A vehicle's battery lies in a tray and must stay there on rough ground, even if the vehicle rolls over. This part holds it down. Datum: the middle of the tray's upper face, x along the battery, z away from the tray.
- Battery 260 × 165 × 130 high, 10 kg, on a 3 mm rubber pad.
- Two foam pads, each 240 × 36 and 10 thick, lie side by side on top. They should be squeezed to about 7.
- Four M6 studs stand at x ±149, y ±25. The tray ends at x ±160.
- Plugs on top of the battery start at y −50 and must stay free.
- Load: 98 N, the battery's weight when upside down.
- Damp air inside the hull.
- 200 needed a year. One person removes it with a spanner.

The studs stand beside the battery and the foam lies on top of it, so the part becomes a hat with two feet. It is 2 mm stainless 304, laser cut and bent four times, which suits damp air without paint.

The inside height is 3 + 130 + 7 = 140. The inside width is 264, which leaves 2 at each end of the battery. A width of 80 covers both foam pads, 72 together, and stays 10 clear of the plugs. The feet end flush with the tray at ±160 and have 6.6 holes for the studs.

Upside down, the top span carries 98 × 264 / 8 = 3,230 N mm. Its section of 80 × 2² / 6 = 53 mm³ then sees 61 MPa from the weight, and the squeezed foam adds to that. The limit is stiffness: a flat 2 mm span bows under the foam, so the foam will be squeezed by less than 3 in the middle. Bow and squeeze share those 3. Upside down, the battery's 98 N bow the span by at most 5 × 98 × 264³ / (384 × 200,000 × 53) = 2.2, and press the foam with 98 / (2 × 240 × 36) = 0.0057 MPa. Soft closed-cell foam takes about 0.03 MPa for a quarter of its thickness, so it gives 0.5. Together that is 2.7, and the battery gets no play.

The squeeze to about 7 is missed, though. It takes about 0.036 MPa, or 620 N on both pads, which would bow this flat span by 14. The top span's two long edges must be turned up, 15 high, between the corner bends. That raises its second moment of area from 53 to about 3,000 mm⁴, and 620 N then bow it by only 0.25.

The part in build123d (millimetres):

```python
"""Battery strap."""

import math
from build123d import *

def toward(point, length, angle):
    return point[0] + length * math.cos(math.radians(angle)), point[1] + length * math.sin(math.radians(angle))


def bearing_of(start, end):
    return math.degrees(math.atan2(end[1] - start[1], end[0] - start[0]))


M6 = 6.6
COVER_R = 2
BATTERY = (260, 165, 130)
TRAY_THICK = 2
PAD = 3
STRAP_WIDTH = 80
STUD_X = 149
STUD_SPAN = 50
TRAY_HALF = 160
FOAM_SQUEEZED = 7


def folded(line, thickness, radius):
    """The section of a folded sheet. line is one face of it; the metal lies to its left."""
    angles = [bearing_of(a, b) for a, b in zip(line, line[1:])]
    turns = [(b - a + 180) % 360 - 180 for a, b in zip(angles, angles[1:])]
    back = [toward(line[0], thickness, angles[0] + 90),
            *(toward(p, thickness / math.cos(math.radians(t / 2)), a + t / 2 + 90) for p, a, t in zip(line[1:], angles, turns)),
            toward(line[-1], thickness, angles[-1] + 90)]
    face = Face(Wire.make_polygon(line + back[::-1]))
    for near, far, turn in zip(line[1:], back[1:], turns):
        for point, outer in ((near, turn > 0), (far, turn < 0)):
            face = face.fillet_2d(radius + thickness * outer, [face.vertices().sort_by_distance(point)[0]])
    return face


STRAP_INSIDE, STRAP_HEIGHT = BATTERY[0] / 2 + 2, PAD + BATTERY[2] + FOAM_SQUEEZED
STRAP_LINE = [(-TRAY_HALF, 0), (-STRAP_INSIDE, 0), (-STRAP_INSIDE, STRAP_HEIGHT), (STRAP_INSIDE, STRAP_HEIGHT), (STRAP_INSIDE, 0), (TRAY_HALF, 0)]

with BuildPart() as part:
    extrude(Plane.XZ * folded(STRAP_LINE, TRAY_THICK, COVER_R), STRAP_WIDTH / 2, both=True)
    with GridLocations(2 * STUD_X, STUD_SPAN, 2, 2):
        Hole(M6 / 2)

result = part.part
```
